Design the cap for a hollow ceramic ram, 50 mm square outside and 38 inside, where its corners have a radius of 4. Datum: ram axis, at its upper end; x right, y back.

- Two M3 threads in the ram at (-20.5, -20.5) and (20.5, 20.5).
- A tube 20 mm in diameter, with a 16 mm bore, hangs from the cap on the axis, holding air at up to 1.6 bar. A 3 mm wire runs down into it through a 6 mm bush. Tube and bush are bonded into the cap.
- The air comes by an M3 fitting from the front.
- 13 to 26 litres a minute leak from the tube into the ram, which is closed below.
- The drive's link, 65 N, meets a face at y -24 with M3 screws at x 8 and 24, 6 mm up.
- Buffers stop the ram: one from below at (-43, -19), level with the ram's end; one from above at (12, 0), 12 mm up.
- Two switches with 5 mm range face forward at y 28.

60 a year.

One milled piece of 6061 joins all these neighbours, so their positions hold each other. A 12 mm plate lies on the ram's end, and a spigot 37.8 mm square and 18 long centres it with 0.2 mm of play.

The tube's socket is 20.1 mm wide and begins 4 mm inside the spigot. Above it a 14 mm chamber takes air from the front port and leaves 5 mm of metal for the wire's bush. The pressure lifts with about 31 N and the link with up to 65 N more. Two M3 screws are enough for that, and the tube comes out with the cap.

Leaked air would build up in the closed ram, so a 4 mm hole through plate and spigot lets it out beside the tube.

The plate reaches left to x -48 to land on the lower buffer, and back to y 26, where it passes the switches at 2 mm. The front face carries the link's threads. It is anodised; the air port is made in a jig.

CAD program (CadQuery, mm):

```python
"""Ram cap. The origin is on the ram's axis at its lower end, 467 mm below the brief's datum; x right, y back, z up."""

import math
import cadquery as cq

BEAM_D = 80
RAM_Y = -101  # ram centre before the beam
RAM_W = 50
RAM_L, RAM_WALL = 467, 6
PAD_PORT_Z = 5.5
PAD_GAP, PAD_WALL = 13, 10  # guide to frame, and the frame's wall
LEAF_OUT = 62
LEAF_SCREW = 8
SPIGOT_L, SPIGOT_PLAY, SPIGOT_R = 18, 0.2, 4
CAP_T, CAP_X, CAP_LEAF_X, CAP_PORT_X, CAP_CHAMBER, CAP_VENT, CAP_SCREW = 12, (-48, 32), 16, -3, (14, 7), 14, 20.5
CYLINDER_D = 20
CYLINDER_TOP = 4
BUSH_D = 6
PITCH = {3: 0.5}
CLEAR = {3: 3.4}
DRILL_POINT = math.tan(math.radians(31))

FRAME_Y = BEAM_D / 2 + PAD_GAP + PAD_WALL
SPIGOT_W = RAM_W - 2 * RAM_WALL - SPIGOT_PLAY
CAP_FRONT = -FRAME_Y - LEAF_OUT - RAM_Y
CAP_BACK = RAM_W / 2 + 1


def tapped(m, depth):
    """A blind thread along y from the origin, with its core drilled three pitches deeper."""
    core = m - PITCH[m]
    drilled = depth + 3 * PITCH[m]
    return (
        cq.Workplane("XY")
        .polyline([
            (0, 0), (m / 2, 0), (m / 2, depth), (core / 2, depth),
            (core / 2, drilled), (0, drilled + core / 2 * DRILL_POINT),
        ])
        .close()
        .revolve(360, (0, 0), (0, 1))
    )


def make_ram_cap():
    cap = (
        cq.Workplane("XY", origin=((CAP_X[0] + CAP_X[1]) / 2, (CAP_FRONT + CAP_BACK) / 2, RAM_L))
        .box(CAP_X[1] - CAP_X[0], CAP_BACK - CAP_FRONT, CAP_T, centered=(True, True, False))
        .edges("|Z").fillet(2)
    )
    spigot = (
        cq.Workplane("XY", origin=(0, 0, RAM_L - SPIGOT_L))
        .box(SPIGOT_W, SPIGOT_W, SPIGOT_L, centered=(True, True, False))
        .edges("|Z").fillet(SPIGOT_R)
    )
    cap = cap.union(spigot)

    # cylinder seat and chamber, from below
    cap = cap.faces("<Z").workplane(origin=(0, 0, 0)).hole(CYLINDER_D + 0.1, SPIGOT_L - CYLINDER_TOP)
    cap = cap.faces("<Z").workplane(origin=(0, 0, 0)).hole(CAP_CHAMBER[0], SPIGOT_L + CAP_CHAMBER[1])

    # the counterbalance comes out with the cap
    cap = (
        cap.faces(">Z").workplane(origin=(0, 0, 0))
        .pushPoints([(s * CAP_SCREW, s * CAP_SCREW) for s in (-1, 1)])
        .hole(CLEAR[3], CAP_T)
    )
    cap = cap.faces(">Z").workplane(origin=(0, 0, 0)).hole(BUSH_D, CAP_T - CAP_CHAMBER[1])
    cap = (
        cap.faces(">Z").workplane(origin=(0, 0, 0))
        .pushPoints([(-CAP_VENT, CAP_VENT)])
        .hole(4, CAP_T + SPIGOT_L)
    )

    # air port into the chamber, tapped M3 at the front
    port = [(CAP_PORT_X, RAM_L + PAD_PORT_Z)]
    cap = cap.faces("<Y").workplane(origin=(0, 0, 0)).pushPoints(port).hole(2.5, -CAP_FRONT - 5)
    cap = cap.faces("<Y").workplane(origin=(0, 0, 0)).pushPoints(port).hole(3, 5)

    # threads for the leaf's screws
    for s in (-1, 1):
        cap = cap.cut(tapped(3, 7).translate((CAP_LEAF_X + s * LEAF_SCREW, CAP_FRONT, RAM_L + CAP_T / 2)))
    return cap


result = make_ram_cap()
```
